Design the barrel of an electric cylinder, 600 a year. Heights are from its lower end face.

The piston runs on two PTFE bands in a 60 mm bore, and carries a magnet that trips 4 mm round switches set anywhere along the outside. The end pieces' faces stand 365 mm apart. The lower one has a round pilot, 65.9 mm across and 6 mm high; the upper one's is 59.9 mm and 11 mm. Both seal with O-rings. Each is held by four M6 screws at (±28, ±28) from the axis, which reach 16.5 mm into the barrel.

M6 grease nipples are needed at 20 and 345 mm on one side, and at 37 mm on the side facing away from the motor. The motor's flank is 49 mm from the axis. At the outer end stop, the upper end piece pulls with 12 kN. The place is indoors and dusty.

The switches must sense a magnet through the wall, so steel is out and I use 6063. The section is the same all along, which makes it an extrusion, drawn to its finished bore so that the bands run on one face, broken only by nipple holes. At 600 a year the die replaces boring every tube and milling its slots.

The outside is 72 mm square. That leaves 6 mm of wall at the flats, puts the M6 threads in the thick corners, and stays 13 mm clear of the motor. Two C-slots in each of two opposite faces, 4.2 mm with a 3 mm mouth, let the switches slide to their places.

After sawing, the lower end is opened to 66 mm for 6.5 mm, and both bore edges get a lead-in for bands and O-rings. The threads are 19 mm deep. Even at the opened end, about 1,550 mm² of metal is left, so 12 kN gives 8 MPa. Three M6 holes run through the wall for the nipples. Near the inner end of the stroke, the lower band crosses the one at 37 mm. Both bands also pass the one at 20 mm as the piston is put in from the lower end. Sharp edges would shave the PTFE, so these two holes are rounded by 0.5 mm where they open into the bore, after tapping.

The model, in FreeCAD:

```python
"""Barrel."""

import FreeCAD as App
import Part
from FreeCAD import Vector

PITCH = {3: 0.5, 4: 0.7, 5: 0.8, 6: 1, 8: 1.25, 10: 1.5, 16: 2, 20: 2.5}  # ISO coarse threads
CORE = {3: 2.5, 4: 3.3, 5: 4.2, 6: 5, 8: 6.8, 10: 8.5, 16: 14, 20: 17.5}  # tap drills
RUNOUT = 2  # pitches of drilled hole under a blind thread
LEAD_IN = 0.5
BARREL_L = 365
BARREL_W, BARREL_CORNER, BARREL_BORE, BARREL_LEAD_IN = 72, 4, 60, 1
TIES = [(x, y) for x in (-28, 28) for y in (-28, 28)]
TIE_DEPTH = 19
SLOT_X, SLOT_D, SLOT_MOUTH, SLOT_DEPTH = 15, 4.2, 3, 2.8  # C-slots for 4 mm round switches
GREASE_CUP_Z = (20, BARREL_L - 20)  # for the bearings, and for the bore
NUT_CUP_Z = 37  # in the face away from the motor, at -x: it feeds the ball nut when the cylinder is parked at the inner end of its stroke
CUP_EDGE_R = 0.5  # the piston's bands pass the two lower holes, so their edges in the bore are rounded
MOUTH_D = 66
MOUTH_H = 6.5
UP, DOWN = Vector(0, 0, 1), Vector(0, 0, -1)


def cut_corners(x0, x1, width, corner):
    y = width / 2
    return [(x1, corner - y), (x1, y - corner), (x1 - corner, y), (x0 + corner, y), (x0, y - corner), (x0, corner - y), (x0 + corner, -y), (x1 - corner, -y)]


def drill(part, d, depth, start, direction):
    return part.cut(Part.makeCylinder(d / 2, depth, start, direction))


def widen(part, d, lead_in, start, direction):
    return part.cut(Part.makeCone(d / 2 + lead_in, d / 2, lead_in, start, direction))


def tap(part, d, depth, start, direction):
    part = drill(part, d, depth, start, direction)
    return drill(part, CORE[d], depth + RUNOUT * PITCH[d], start, direction)


BARREL_OUTLINE = cut_corners(-BARREL_W / 2, BARREL_W / 2, BARREL_W, BARREL_CORNER)
SLOTS = [(x, y * (BARREL_W / 2 - SLOT_DEPTH)) for x in (-SLOT_X, SLOT_X) for y in (-1, 1)]


def barrel_profile():
    points = [Vector(x, y, 0) for x, y in BARREL_OUTLINE]
    return Part.Face(Part.makePolygon(points + points[:1]))


GREASE_CUPS = [(Vector(0, -BARREL_W / 2, z), Vector(0, 1, 0)) for z in GREASE_CUP_Z] + [(Vector(-BARREL_W / 2, 0, NUT_CUP_Z), Vector(1, 0, 0))]

barrel = barrel_profile().extrude(Vector(0, 0, BARREL_L))
barrel = drill(barrel, BARREL_BORE, BARREL_L, Vector(0, 0, 0), UP)
for x, y in SLOTS:
    barrel = drill(barrel, SLOT_D, BARREL_L, Vector(x, y, 0), UP)
for x in (-SLOT_X, SLOT_X):
    for y in (-BARREL_W / 2, BARREL_W / 2):
        corner = Vector(x - SLOT_MOUTH / 2, y - SLOT_DEPTH, 0)
        barrel = barrel.cut(Part.makeBox(SLOT_MOUTH, 2 * SLOT_DEPTH, BARREL_L, corner))

barrel = drill(barrel, MOUTH_D, MOUTH_H, Vector(0, 0, 0), UP)
barrel = widen(barrel, MOUTH_D, LEAD_IN, Vector(0, 0, 0), UP)
barrel = widen(barrel, BARREL_BORE, BARREL_LEAD_IN, Vector(0, 0, MOUTH_H), UP)
barrel = widen(barrel, BARREL_BORE, BARREL_LEAD_IN, Vector(0, 0, BARREL_L), DOWN)
for x, y in TIES:
    barrel = tap(barrel, 6, TIE_DEPTH, Vector(x, y, 0), UP)
    barrel = tap(barrel, 6, TIE_DEPTH, Vector(x, y, BARREL_L), DOWN)
for start, direction in GREASE_CUPS:
    barrel = drill(barrel, 6, BARREL_W / 4, start, direction)

low = [e for e in barrel.Edges if MOUTH_H + 2 * BARREL_LEAD_IN < e.CenterOfMass.z < NUT_CUP_Z + 5]
barrel = barrel.makeFillet(CUP_EDGE_R, [e for e in low if Vector(e.CenterOfMass.x, e.CenterOfMass.y, 0).Length < BARREL_BORE / 2 + 0.1])

result = barrel
Part.show(result)
```
